Two rollers, each 7 mm long with a 5 mm bore, run on either side of a 3 mm thick lever and need a common axle through the lever's 5 mm hole. The middle of the lever is the datum. Each roller carries up to 860 N, again and again, in coolant. Everything moves in a ring groove 8.1 mm wide, closed outside at 34.26 mm from the tool's axis, while the axle's centre comes out as far as 28.7 mm. Fitting is from one side, along the groove, with one roller already in place; a DIN 6799 clip of size 3.2, 0.6 mm thick, is to hold the other. The yearly number is 3,600.

Bending at the lever sets the diameter. Each roller's middle is 5.1 mm from the datum and its load enters the lever about 0.75 mm from it: 860 N × 4.35 mm / 12.05 mm³ = 310 MPa at 4.97 mm diameter. At 3 mm it would be about 1,400 MPa. Hardened 420 stainless bears the repeated load and the coolant. It is turned from bar, hardened and ground.

One end has a head of 7 × 1 mm, so the axle can be held while the second roller and the clip go on. The clip groove starts 17.4 mm from the head: 3 mm of lever, 14 mm of rollers and 0.4 mm of play. It is cut to 3.2 mm diameter, but lies outside the rollers, where there is no bending. The shaft ends 1 mm beyond it, at 19.1 mm, and head and tip stay inside the ring.

The part in CadQuery (millimetres):

```python
"""Roller axle: z runs from the underside of its head to its tip, and the lever's middle is at z = CLIP_Z, 8.7."""

import cadquery as cq

LEAD_IN = 0.5  # chamfer on lands and shaft ends
EDGE_BREAK = 0.3
RUN_PLAY = 0.03  # close fits, on the diameter
CLAW_T = 3  # ground on both faces
ROLLER_L = 7
AXLE_D = 5
AXLE_HEAD_D, AXLE_HEAD_L = 7, 1
AXLE_END = 1
END_PLAY = 0.2
CLIP_GROOVE_W = 0.7
CLIP_BORE = 3.2
CLIP_Z = CLAW_T / 2 + ROLLER_L + END_PLAY
AXLE_L = 2 * CLIP_Z + CLIP_GROOVE_W + AXLE_END  # under the head

axle = (
    cq.Workplane("XY")
    .circle(AXLE_HEAD_D / 2)
    .extrude(-AXLE_HEAD_L)
    .union(cq.Workplane("XY").circle((AXLE_D - RUN_PLAY) / 2).extrude(AXLE_L))
    .faces("<Z")
    .edges()
    .chamfer(EDGE_BREAK)
    .faces(">Z")
    .edges()
    .chamfer(LEAD_IN)
)
groove = (
    cq.Workplane("XY")
    .workplane(offset=2 * CLIP_Z)
    .circle(AXLE_D)
    .circle(CLIP_BORE / 2)
    .extrude(CLIP_GROOVE_W)
)

result = axle.cut(groove)
```
